Please close the far end of a slide's channel-shaped body. The piece also sets the support bearing's block along the body: it is screwed to the block, and the pair is pushed in until the piece meets the body's end.

Positions are y from the body's centre and z from the machine bed.
- Body: 82 mm wide, sides upright to z 42 and sunk 1 mm from z 12 to 37, M4 threads at y ±36, z 5.5.
- Block, flush with the body's end: M4 threads at y ±19, z 53.
- Top cover: z 61 out to y ±24, sloping to z 59 at y ±33.
- The ball screw ends 1 mm inside the end plane.
- An 8 mm grease nozzle must pass at y 20, z 28.5.

Only the body may touch the bed. The block's own screws take the end-stop load. Dry indoor use; 500 a year.

Nothing behind this piece stands out past the body's end, so a flat plate does both jobs. It is laser cut from 4 mm 5052 sheet, tumbled and anodised, with no milling. The sheet's own face is the stop against the body's end.

The outline follows the body and top cover, 82 mm wide and up to z 61. It starts at z 0.5 and stays clear of the bed.

Four 4.5 mm holes take the M4 screws. Their clearance lets the block settle on its bearing before the lower pair is tightened. M4 × 10 screws pass the 4 mm sheet and keep 6 mm in the thread.

The grease hole is 11 mm, which gives the 8 mm nozzle 1.5 mm all round.

CAD program (OpenSCAD, mm):

```openscad
// End cover.

$fn = 96;

clear_4 = 4.5;
half_w = 41;
// the sunk panel along each side
panel_depth = 1;
panel_low = 12;
panel_high = 37;
panel_y = half_w - panel_depth;
bevel_z = 42;
floor_z = 10;
port_z = 5.5;
rear_ports_y = [-36, 36];
cover_top = 61;
cover_half = 33;
cover_flat = 24;
cover_edge_z = 59;
end_t = 4;
foot_lift = 0.5;  // the plate ends above the body's underside, so that only the body bears on the machine bed
guide_y = 20;
block_h = 24;
block_top = floor_z + block_h;
nipple_z = block_top - 5.5;
end_screws = [for (s = [-1, 1]) [s * 19, 53]];
grease_hole = 11;  // through end cover and support block: an 8 mm nozzle reaches the guide block's nipple at the stroke's far end
end_cover_screws = concat([for (y = rear_ports_y) [y, port_z]], end_screws);

// A whole outline from its +y half.
function mirrored(half) =
    concat(half, [for (i = [len(half) - 1 : -1 : 0]) [-half[i][0], half[i][1]]]);

roof = [[cover_half, cover_edge_z], [cover_flat, cover_top]];
end_side = [
    [half_w, foot_lift],
    [half_w, panel_low],
    [panel_y, panel_low + panel_depth],
    [panel_y, panel_high - panel_depth],
    [half_w, panel_high],
    [half_w, bevel_z]
];
end_outline = mirrored(concat(end_side, roof));

module cover() {
    rotate([90, 0, 90])
        linear_extrude(height = end_t)
            difference() {
                polygon(end_outline);
                for (p = end_cover_screws)
                    translate(p) circle(d = clear_4);
                translate([guide_y, nipple_z]) circle(d = grease_hole);
            }
}

cover();
```
